Two upright columns hang a lift cage under a trolley and enclose its guides; 60 are needed a year. From the column's lower end, which is welded on the cage floor, the trolley's deck lies at 404 to 416 mm and has a slot for a column 80 mm wide. A cross plate for a valve, 60 mm high, is welded on at a mid-height of 620 mm. Inside, a guide housing of 68 mm diameter stands up to 115 mm, and above it a 66 mm washer on the guide rod runs up and out of the top. The housing's grease nipple sits at 40 mm and points along the travel direction. Each column carries about 2.5 kN of hanging weight, and when the trolley brakes hard, 0.9 kN sideways acting 650 mm below the deck.

The column is both a hanger and a housing, so a hollow section suits it. I saw 80 x 80 x 4 mm tube in S235 to 650 mm, which brings its top level with the valve plate's upper edge.

The 72 mm inside leaves 2 mm around the guide housing and 3 mm around the moving washer. The weld to the floor therefore need not be exact to a tenth of a millimetre, because the column does not guide the rod itself.

Braking bends the tube at the deck by 0.9 x 0.65 = 0.59 kN m, about 20 MPa. The hanging load adds only 2 MPa.

An 18 mm hole through one wall, 40 mm above the lower end, lets a grease gun reach the nipple. The top stays open for the rod.

CAD program (CadQuery, mm):

```python
"""Column, lying along x with its middle at the origin: its lower end is at x = -325, and the nipple's hole opens toward +z.

COLUMN_TOP and the names in _Z are heights above the shop floor.
"""

import cadquery as cq

COLUMN = 80
COLUMN_WALL = 4
COLUMN_TOP = 2325
LIFT_LOW, LIFT_HIGH, LIFT_OVERRUN = -630, 70, 10
LIFT_RANGE = (LIFT_LOW - LIFT_OVERRUN, LIFT_HIGH + LIFT_OVERRUN)
LIFT_BUFFER = (50, 30, 10, 18)
LIFT_PLATE_Z = 1525
LIFT_PLATE_T = 20
LIFT_PLATE_TOP = LIFT_PLATE_Z + LIFT_PLATE_T
CAGE_Z = LIFT_PLATE_TOP + LIFT_RANGE[1] + LIFT_BUFFER[1]
CAGE_T = 20
CAGE_TOP = CAGE_Z + CAGE_T
HOUSING_FLANGE_T = 17
HOUSING_L = 150
HOUSING_SEAT = 2
HOUSING_Z = CAGE_Z + HOUSING_SEAT - HOUSING_FLANGE_T
NIPPLE_HOLE, COLUMN_NIPPLE = 18, (HOUSING_Z + HOUSING_L / 2 - (COLUMN_TOP + CAGE_TOP) / 2, 0)


def tube(w, h, wall, length):
    """Rectangular hollow section along x."""
    bore = cq.Workplane("XY").box(length, w - 2 * wall, h - 2 * wall).edges("|X").fillet(wall)
    return cq.Workplane("XY").box(length, w, h).edges("|X").fillet(2 * wall).cut(bore)


result = (
    tube(COLUMN, COLUMN, COLUMN_WALL, COLUMN_TOP - CAGE_TOP)
    .faces(">Z")
    .workplane(origin=(*COLUMN_NIPPLE, 0))
    .hole(NIPPLE_HOLE, COLUMN_WALL)
)
```
